Hot propane leaves a chiller's compressor, passes a tee and must reach the top tube of the condenser. This line covers the stretch from tee to condenser.

Datum: centre of the condenser tube's mouth, which faces right and has a 6.6 mm bore.
- Tee: mouth 16 right, 94 to the rear and 35 below, facing up; bore 6.45, 7 deep.
- Edges of the condenser's end plate and fan shroud reach 11 to the right, beside the route.
- The side panel is 28 to the right.
- A shelf, 28 above, can carry a support.

Pressure reaches 25 bar and the gas about 75 °C. A separate loop before the tee takes up the compressor's movement, but some vibration remains. Joints need 6 mm of overlap or more. 600 a year.

The tee's bore calls for 6.35 mm tube. I use soft refrigeration copper with a 0.7 mm wall, CNC-bent in one piece, so the only joints are the two brazed ends.

The line rises from the tee, runs forward and turns left into the condenser: two right-angle bends of 12.5 mm radius, about two diameters. Where the outside of a bend thins to 0.56 mm, 25 bar gives 11 MPa, far below copper's strength.

The forward run lies 16 mm to the right of the datum. It clears the end plate and shroud by 1.8 mm and the side panel by nearly 9 mm. The smaller gap is tight for a line that vibrates, so I keep 69 mm of it straight, where a clip from the shelf can grip.

Each end enters its socket by 7 mm. At the condenser 3.5 mm of straight tube remains outside before the bend.

CAD program (CadQuery, mm):

```python
"""Discharge line.

The origin is on the floor under the middle of the chiller's front face; x points right, y to the rear, z up.
The brief's datum, the centre of the condenser tube's mouth, lies at (71, 70.8, 287).
"""

import math
import cadquery as cq

PLATE = 1.5
FOOT_H = 10
DECK = FOOT_H + PLATE
LINE_D = 6.35
TUBE_WALL = 0.7
TUBE_PITCH, TUBES, LOW_TUBE, LAP = 25, 20, 49.5, 7
ROW_PITCH = TUBE_PITCH * math.cos(math.radians(30))
CORE_Y = 60
CORE_Z = LOW_TUBE + (TUBES - 1) * TUBE_PITCH / 4
TUBE_END = 71
TUBE_HOLES = [((k % 2 - 0.5) * ROW_PITCH, (k - (TUBES - 1) / 2) * TUBE_PITCH / 2) for k in range(TUBES)]
MOUNT = (16, 15)
COMPRESSOR = cq.Vector(25, 190, DECK + MOUNT[1])
LINE_X = 87
LINE_R = 12.5
TEE_Z = 240

CORE_IN = cq.Vector(TUBE_END - LAP, CORE_Y + TUBE_HOLES[-1][0], CORE_Z + TUBE_HOLES[-1][1])
RISER_Y = COMPRESSOR.y - 2 * LINE_R
DISCHARGE_LINE = [(LINE_X, RISER_Y, TEE_Z + 5), (LINE_X, RISER_Y, CORE_IN.z), (LINE_X, CORE_IN.y, CORE_IN.z), CORE_IN]


def route(corners, radius):
    """Straights through the corners with an arc at each."""
    p = [cq.Vector(c) for c in corners]
    edges, last = [], p[0]
    for a, b, c in zip(p, p[1:], p[2:]):
        u, v = (b - a).normalized(), (c - b).normalized()
        back = radius * math.tan(u.getAngle(v) / 2)
        start, end = b - u * back, b + v * back
        edges.append(cq.Edge.makeLine(last, start))
        edges.append(cq.Edge.makeTangentArc(start, u, end))
        last = end
    edges.append(cq.Edge.makeLine(last, p[-1]))
    return cq.Wire.assembleEdges(edges)


corners = DISCHARGE_LINE
d = LINE_D
radius = LINE_R

path = cq.Workplane(obj=route(corners, radius))
result = (
    cq.Workplane("XY", origin=corners[0])
    .circle(d / 2)
    .circle(d / 2 - TUBE_WALL)
    .sweep(path)
)
```
